Inside an expanding drum for 3,000 kg foil rolls, this part slides along a fixed-length 120 mm shaft and carries two three-armed wedge carriers, each 50 mm thick, on which the roll's 29.4 kN rests. Measured from the roll's middle, and with 50 mm of travel left to close the drum and 75 mm to open it, the carriers' centres lie at −230 and +300 mm, the shaft's free end at −222 mm, and an end cap with an M135 × 2 thread, 18 mm long, seats at −300 mm and brings in 18 kN from the draw rod. It runs on two bronze bushes, 120 mm inside, 130 mm outside and 60 mm long, and the drum's ribs leave a radius of 87 mm when closed; 16 are wanted a year.

A tube does most of this job as it comes: it surrounds the shaft, and the carriers are welded on its outside. It is sawn from S355 tube, 146 mm with an 11 mm wall, 640 mm long. The bores are cut after welding, so that the bushes line up.

Each bush enters from its own end and stops at a shoulder. The near one sits from −175 to −115 mm. Directly under its carrier it would slip off the shaft when the drum closes; here it overhangs the shaft's end by only 3 mm. It passes the end's bore freely, because that is relieved to 131 mm.

With the drum fully open, the near carrier takes 29.4 × 375/530 = 20.8 kN, 85 mm outside the bush's middle. That is 1.8 kN m over 107 cm³, or 17 MPa.

The wall is thinnest at the cap's thread, 5.5 mm. There 18 kN over 2,430 mm² gives 7 MPa. The thread is 24 mm deep, so the cap seats before it bottoms.

The model, in FreeCAD:

```python
"""Wedge sleeve."""

import FreeCAD as App
import Part
from FreeCAD import Vector

FAR = Vector(0, 1, 0)
RELIEF = 0.5
WEDGE_SLEEVE_YS = (-300, 340)
WEDGE_SLEEVE_D = 146
WEDGE_SLEEVE_WALL = 11
WEDGE_BUSH_D, WEDGE_BUSH_L = 130, 60
WEDGE_BUSH_YS = (-175, WEDGE_SLEEVE_YS[1] - WEDGE_BUSH_L)
CAP_THREAD = 135
CAP_THREAD_DEPTH = 24


def disc(span, diameter):
    """A cylinder along the y axis, from one level to the other."""
    return Part.makeCylinder(diameter / 2, span[1] - span[0], FAR * span[0], FAR)


def sleeve(span, outside, inside):
    return disc(span, outside).cut(disc(span, inside))


piece = sleeve(WEDGE_SLEEVE_YS, WEDGE_SLEEVE_D, WEDGE_SLEEVE_D - 2 * WEDGE_SLEEVE_WALL)
piece = piece.cut(disc((WEDGE_SLEEVE_YS[0], WEDGE_SLEEVE_YS[0] + CAP_THREAD_DEPTH), CAP_THREAD))
piece = piece.cut(disc((WEDGE_SLEEVE_YS[0], WEDGE_BUSH_YS[0]), WEDGE_BUSH_D + 2 * RELIEF))
for y in WEDGE_BUSH_YS:
    piece = piece.cut(disc((y, y + WEDGE_BUSH_L), WEDGE_BUSH_D))

result = piece.removeSplitter()
Part.show(result)
```
